At both ends of its stroke, a robot's sliding arm must first trip a switch and then, 10 mm later, meet a rubber buffer. One part on the carriage plate holds both switches and both buffers. Measure from its centre on the plate. The arm's side runs 39 mm away. Two dogs on it reach out to 16 mm from the centre line and span heights of 30 to 65 mm. The flat switches, 40 x 26 x 12 mm with M4 holes 20 mm apart, sense sideways at a 3 mm gap. The buffers are 20 mm across and 15 mm long, with M6 x 12 studs. The plate has M6 threads 10 mm either side of centre along the travel. Guide blocks 24 mm tall start 18 mm from centre, up to 27 mm from the line. The drive can push with 2.2 kN. Yearly need: 20.

Switches and buffers want different places: the switches beside the dogs, the buffers in their path. The part is therefore a bar, 20 x 120 mm and 53 mm high, with a lug toward the arm. It is milled from 6061-T6 and black anodised.

The lug is 28 mm long, so it clears the guide blocks by 4 mm and has room for two 12 mm studs in one through thread. That thread is 27 mm out and 43 mm up, which puts the whole buffer face on the dog. The buffer tips lie 29 mm from centre, so the switches sit at 39 mm, on top of the bar.

At 2.2 kN the lug's root bends at only about 5 MPa. The offset also twists the foot with about 58 N m, which is too much for the friction under two M6 screws: clamped with about 9 kN each, at a friction of 0.15, they hold 2.7 kN together. The push alone takes 2.2 kN, and the twist adds 2.9 kN at each screw, so on screws alone the foot would slip and turn within its screw holes, and the switches would move with it. Two 5 mm dowels therefore hold it, 50 mm either side of centre along the travel. They are pressed 8 mm into the plate and stand 8 mm out into slip-fit holes in the foot. Each takes half the push, 1.1 kN, and square to it 0.58 kN from the twist, together about 1.2 kN. That is about 60 MPa of shear in the steel and 30 MPa of pressure on the aluminium, which both bear easily. The carriage plate's designer is asked for the two holes that the dowels are pressed into, 5 H7 and 9 mm deep. A stop at full drive force is still to be tested.

The part in FreeCAD (millimetres):

```python
"""Y stop."""

import math

import FreeCAD as App
import Part
from FreeCAD import Vector

X, Y, Z = Vector(1, 0, 0), Vector(0, 1, 0), Vector(0, 0, 1)
SIDES = (-1, 1)
PITCH = {3: 0.5, 4: 0.7, 5: 0.8, 6: 1, 8: 1.25, 10: 1.5, 12: 1.75, 16: 2}  # ISO 261, coarse
CLEAR = {4: 4.5, 5: 5.5, 6: 6.6, 8: 9, 10: 11, 12: 13}  # ISO 273, medium
COUNTERBORE = {4: 8, 5: 9.5, 6: 11, 8: 14}
DOWEL_D, DOWEL_IN, DOWEL_SLIP = 5, 8, 5.03  # ISO 2338 m6, pressed into H7 holes; the mating piece takes the stock slip-fit reamer
Y_BUFFER_SIZE = (20, 15, 6, 12)
SENSOR_HOLES = 10
OVERRUN = 10
Y_STOP_BAR = (20, 120)
Y_STOP_LUG = (27, 28)
Y_STOP_H = 53
Y_STOP_DOWEL = 50  # from the centre, along the travel
Y_BUFFER_TIP = Y_STOP_LUG[1] / 2 + Y_BUFFER_SIZE[1]
Y_SENSOR_OFF = Y_BUFFER_TIP + OVERRUN
Y_BUFFER = (-27, 43)
POINT = math.tan(math.radians(31))  # depth of a 118 degree drill's point over its radius


def spread(centre, pattern, u=X, v=Y):
    """A flat pattern laid out about a point."""
    return [Vector(centre) + u * a + v * b for a, b in pattern]


def pair(a):
    return [(-a, 0), (a, 0)]


def rods(points, way, d, length):
    return [Part.makeCylinder(d / 2, length, Vector(p), way) for p in points]


def cones(points, way, d, depth):
    return [Part.makeCone(d / 2, 0, depth, Vector(p), way) for p in points]


def drilled(shape, points, out, d, depth, through=True):
    """Holes whose mouths face along out; a blind one ends in the drill's point."""
    shape = shape.cut(rods(points, -out, d, depth))
    if not through:
        shape = shape.cut(cones([Vector(p) - out * depth for p in points], -out, d, d / 2 * POINT))
    return shape


def tapped(shape, points, out, m, depth, through=False):
    """Threads, over a core hole that is three pitches deeper."""
    pitch = PITCH[m]
    core = round((m - pitch) * 10 + 0.01) / 10
    deep = depth if through else depth + 3 * pitch
    shape = drilled(shape, points, out, core, deep, through)
    return shape.cut(rods(points, -out, m, depth))


def reamed(shape, points, out, d, depth, through=True):
    """Holes to H7; a blind one is drilled 2 deeper."""
    deep = depth if through else depth + 2
    shape = drilled(shape, points, out, round(20 * (d - (0.2 if through else 0.1))) / 20, deep, through)
    return shape.cut(rods(points, -out, d, deep))


def dowel_holes(shape, points, out, d=DOWEL_D):
    return reamed(shape, points, out, d, DOWEL_IN + 1, through=False)


def counterbored(shape, points, out, m, depth, sink):
    shape = drilled(shape, points, out, CLEAR[m], depth)
    return shape.cut(rods(points, -out, COUNTERBORE[m], sink))


def uprights(shape):
    """The edges that run the full height."""
    return [e for e in shape.Edges if abs(e.CenterOfMass.z - Y_STOP_H / 2) < 0.01]


(w, length), (out, lug) = Y_STOP_BAR, Y_STOP_LUG
bar = Part.makeBox(w, length, Y_STOP_H, Vector(-w / 2, -length / 2, 0))
bar = bar.makeFillet(2, uprights(bar))
block = Part.makeBox(w / 2 + out, lug, Y_STOP_H, Vector(-w / 2 - out, -lug / 2, 0))
block = block.makeFillet(1, [e for e in uprights(block) if e.CenterOfMass.x < -w / 2])
part = bar.fuse(block).removeSplitter()
part = part.makeFillet(6.5, [
    e for e in uprights(part)
    if abs(e.CenterOfMass.x + w / 2) < 0.01 and abs(e.CenterOfMass.y) < lug
])

part = counterbored(part, spread((0, 0, Y_STOP_H), pair(10), Y, X), Z, 6, Y_STOP_H, 10)
part = tapped(part, [(0, i * Y_SENSOR_OFF + j * SENSOR_HOLES, Y_STOP_H) for i in SIDES for j in SIDES], Z, 4, 10)
part = tapped(part, [(Y_BUFFER[0], lug / 2, Y_BUFFER[1])], Y, Y_BUFFER_SIZE[2], lug, through=True)
part = dowel_holes(part, spread((0, 0, 0), pair(Y_STOP_DOWEL), Y, X), -Z, DOWEL_SLIP)  # the dowels take the push and its twist

result = part
Part.show(result)
```
